A bicycle oil lamp rides on two wire links, and this part joins them to the lantern's back wall, which is only 0.5 mm steel. Take the lower pivot as datum, x toward the lantern, z up.

- Wall: outer face at x = 2.8, flat over y = ±24.
- Links: 3 mm wire, with crossbars that turn at z = 0 and z = 45. Each crossbar runs unbroken between two legs at y = ±21, so it cannot be threaded in endwise. The legs drop 7.5 mm straight down before sloping away. The corners between crossbar and legs are bent to 3 mm radius on the wire's centre line, so the crossbar is straight only over y = ±18.
- Upper stop: the upper link's legs must come to rest here in that upright position. Pulling the lamp off the bicycle puts about 85 N on the two together.
- Through the wall come four 2 mm rivets from inner parts, at y = ±6.5 and ±12.5, z = 6.5, and an M3 screw at z = 21 that needs a thread.

Jolts put about 20 N on the upper pivot and 10 N on the lower. Outdoors; 30,000 a year.

The thin wall cannot hold pivots or a thread, so a 1.2 mm DC01 plate lies flat on it and spreads the load. It is stamped and bent in a progressive die.

Its top and bottom edges curl into eyes of 3.2 mm bore, 0.2 mm over the wire. The crossbars have no free end, so the eyes are left open and closed round them at assembly, before enamelling. The legs' inner sides are 39 mm apart, but the bends leave only 36 mm of crossbar straight. At 35.6 mm wide the eyes fit between the bends, with 0.2 mm to spare at each side.

Below the upper eye two wings widen the plate to 45 mm. The link's legs come to rest on them, and since the wall lies directly behind, the 85 N presses on backed metal and does not bend the wings.

The four rivets of the inner parts also hold the plate, with a fifth, 2.5 mm, at z = 34. For the screw a collar is drawn 1.1 mm out of the sheet, away from the wall. That makes 2.3 mm of M3 thread, over four turns.

The part in OpenSCAD (millimetres):

```openscad
/* Body plate. */

$fn = 96;

MOUNT_T = 1.2;
RIVET_PLAY = 0.1;
EYE_PLAY = 0.2;
AXIS_Z = 60; // the M3 screw; this, PIVOT_Z, CATCH_RIVET_Z and PLATE_RIVET_Z are heights above the lamp's foot, 39 mm below the lower pivot
CATCH_RIVET = 2;
CATCH_RIVETS_Y = [6.5, 12.5];
CATCH_RIVET_Z = 45.5;
LINK_WIRE = 3;
LINK_W = 42;
LINK_DROP = 7.5;
PIVOT_Z = 39;
PIVOT_SPAN = 45;
EYE_W = 35.6;
EYE_CURL = 295;
PLATE_RIVET = 2.5;
PLATE_RIVET_Z = 73;
SCREW_D = 3;
TAP_COLLAR = 1.1;
PIVOT_R = (LINK_WIRE + EYE_PLAY) / 2;

outer_r = PIVOT_R + MOUNT_T;
eps = 0.01;

// points of an arc about the pivot at height z
function arc(r, z, from, to) =
    let (n = ceil($fn * abs(to - from) / 360))
    [for (i = [0:n]) let (a = from + (to - from) * i / n) [r * cos(a), z + r * sin(a)]];

// sheet with an eye curled at each end
module sheet() {
    rotate([90, 0, 0])
        linear_extrude(EYE_W, center = true)
            polygon(concat(
                arc(outer_r, PIVOT_SPAN, 0, EYE_CURL),
                arc(PIVOT_R, PIVOT_SPAN, EYE_CURL, 0),
                arc(PIVOT_R, 0, 0, -EYE_CURL),
                arc(outer_r, 0, -EYE_CURL, 0)
            ));
}

// wings behind the upper link's legs, which come to rest on them
module ears() {
    translate([PIVOT_R, 0, PIVOT_SPAN - LINK_DROP + 1])
        rotate([90, 0, 90])
            linear_extrude(MOUNT_T)
                offset(r = 1) offset(delta = -1)
                    square([LINK_W + LINK_WIRE, LINK_DROP], center = true);
}

module back_hole(d, y, z) {
    translate([0, y, z - PIVOT_Z])
        rotate([0, 90, 0])
            cylinder(h = 2 * outer_r, d = d);
}

// for the M3 screw, the plate's own rivet and the four rivets of the inner parts
module back_holes() {
    back_hole(SCREW_D, 0, AXIS_Z);
    back_hole(PLATE_RIVET + RIVET_PLAY, 0, PLATE_RIVET_Z);
    for (y = CATCH_RIVETS_Y, side = [1, -1])
        back_hole(CATCH_RIVET + RIVET_PLAY, side * y, CATCH_RIVET_Z);
}

// A collar drawn out of the sheet's face, round a thread.
module tapped_collar() {
    translate([PIVOT_R - TAP_COLLAR, 0, AXIS_Z - PIVOT_Z])
        rotate([0, 90, 0])
            cylinder(h = TAP_COLLAR + eps, d = SCREW_D + MOUNT_T);
}

difference() {
    union() {
        sheet();
        ears();
        tapped_collar();
    }
    back_holes();
}
```
